Behind each lit eye of a pet robot, light must reach the eye and nothing else, because the polycarbonate visor round it is smoked but not opaque. This piece has to do that and also hold the eye's LED board.

Measured from the ball's centre, along the eye's axis:
- The visor's inner face is a sphere of 56 mm radius.
- The eye is two arcs between 12.3 and 16.4 mm radius, parted by a straight gap of 3.6 mm.
- The LED board is a disc of 16.2 mm radius and 1 mm thick. Its LED face is at 48.5 mm, with 24 LEDs in a ring of 14 mm radius. Its two holes lie 6.5 mm either side of the axis, square to the gap, for 2 x 5 mm thread-forming screws driven from behind.
- No fixing may show from outside.
- The load is the board's own weight, in any position.
- Quantity: 120,000 a year.

An opaque black polycarbonate suits both jobs: it stops the light, and it welds to the visor, which is the same plastic. Welding leaves nothing to see outside.

The mask is a moulded dish, 1.4 mm thick, whose outer face follows the visor's 56 mm sphere. Its radius of 17.9 mm covers 1.5 mm beyond the arcs. The openings have exactly the arcs' outline, so the middle disc stays joined to the rim by two bridges as wide as the 3.6 mm gap, where darkness is wanted anyway.

Two posts on the middle disc reach back to 48.5 mm and set the board's distance. They are 4.2 mm across at the tip. Their pilot holes are 5.8 mm deep; a 5 mm screw through the 1 mm board enters by 4, so it cannot bottom. The posts stand inside the ring of LEDs, clear of the straight path from them to the arcs.

The dish alone would not keep the light to the eye. Its inner edge would be at 51.6 mm and the LED face is at 48.5, so light would escape all round through a gap of 3.1 mm and fall on the visor from about 19 mm radius outward. The rim therefore has a wall between 16.5 and 17.9 mm radius that reaches back to 48 mm, 0.5 mm behind the LED face; the board sits inside it with 0.3 mm to spare all round.

CAD program (build123d, mm):

```python
"""Eye mask. Has openings for the LEDs' light at the arcs, and carries their board. The wall round its rim stops the light at the side."""

from math import radians, tan
from build123d import *

BALL_R, BALL_Z, WALL = 58, 52.5, 2
ROOM_R = BALL_R - WALL
DRAFT = 0.6
EYE_OUT, EYE_IN, EYE_GAP, EYE_CORNER = 16.4, 12.3, 3.6, 0.65
MASK_R = 17.9
MASK_WALL = 1.4
RIM_IN, RIM_BACK = 16.45, 48  # the wall round the rim: its inner radius at the visor, and its end beside the LED board
EYE_BOARD_AT = 47.5
EYE_SCREWS = ((0, 6.5), (0, -6.5))
PILOT_D = 1.6
BOSS_D = 4.2
BOARD_T = 1
CENTRE = Vector(0, 0, BALL_Z)


def ball(r, at=Pos(CENTRE)):
    return at * Solid.make_sphere(r)


def post(x, y, root, tip, d, draft=DRAFT):
    """A drafted round post, d across at its tip."""
    grown = d / 2 + abs(tip - root) * tan(radians(draft))
    return Solid.make_cone(grown, d / 2, abs(tip - root), Plane((x, y, root), (1, 0, 0), (0, 0, tip - root)))


def pilot(x, y, mouth, floor, d=PILOT_D, draft=DRAFT):
    """The cored hole for a thread-forming screw, with its lead-in."""
    with BuildPart() as p:
        with BuildSketch(Plane.XZ):
            depth = abs(floor - mouth)
            Polygon((0, -0.1), (d / 2 + 0.4, -0.1), (d / 2 + 0.02, 0.3), (d / 2 + 0.02 - depth * tan(radians(draft)), depth), (0, depth), align=None)
        revolve(axis=Axis.Z)
    return Plane((x, y, mouth), (1, 0, 0), (0, 0, floor - mouth)).location * p.part


def eye_arcs():
    """The split ring, as a prism through the visor's wall."""
    with BuildPart() as p:
        with BuildSketch(Plane.XY.offset(50)) as arcs:
            Circle(EYE_OUT)
            Circle(EYE_IN, mode=Mode.SUBTRACT)
            Rectangle(40, EYE_GAP, mode=Mode.SUBTRACT)
            fillet(arcs.vertices(), EYE_CORNER)
        extrude(amount=BALL_R + 1 - 50)
    return p.part


seat = EYE_BOARD_AT + BOARD_T
with BuildPart() as p:
    add(post(0, 0, BALL_R, RIM_BACK, 2 * MASK_R) & ball(ROOM_R, Rot(0, 90, 0)))
    hollow = ball(ROOM_R - MASK_WALL, Rot(0, 90, 0)) & post(0, 0, RIM_BACK - 1, ROOM_R, 2 * RIM_IN)  # leaves the wall round the rim
    add([hollow, eye_arcs()], mode=Mode.SUBTRACT)
    add([post(x, y, ROOM_R - 1, seat, BOSS_D) for x, y in EYE_SCREWS])
    add([pilot(x, y, seat, seat + 5.8) for x, y in EYE_SCREWS], mode=Mode.SUBTRACT)

result = p.part
```
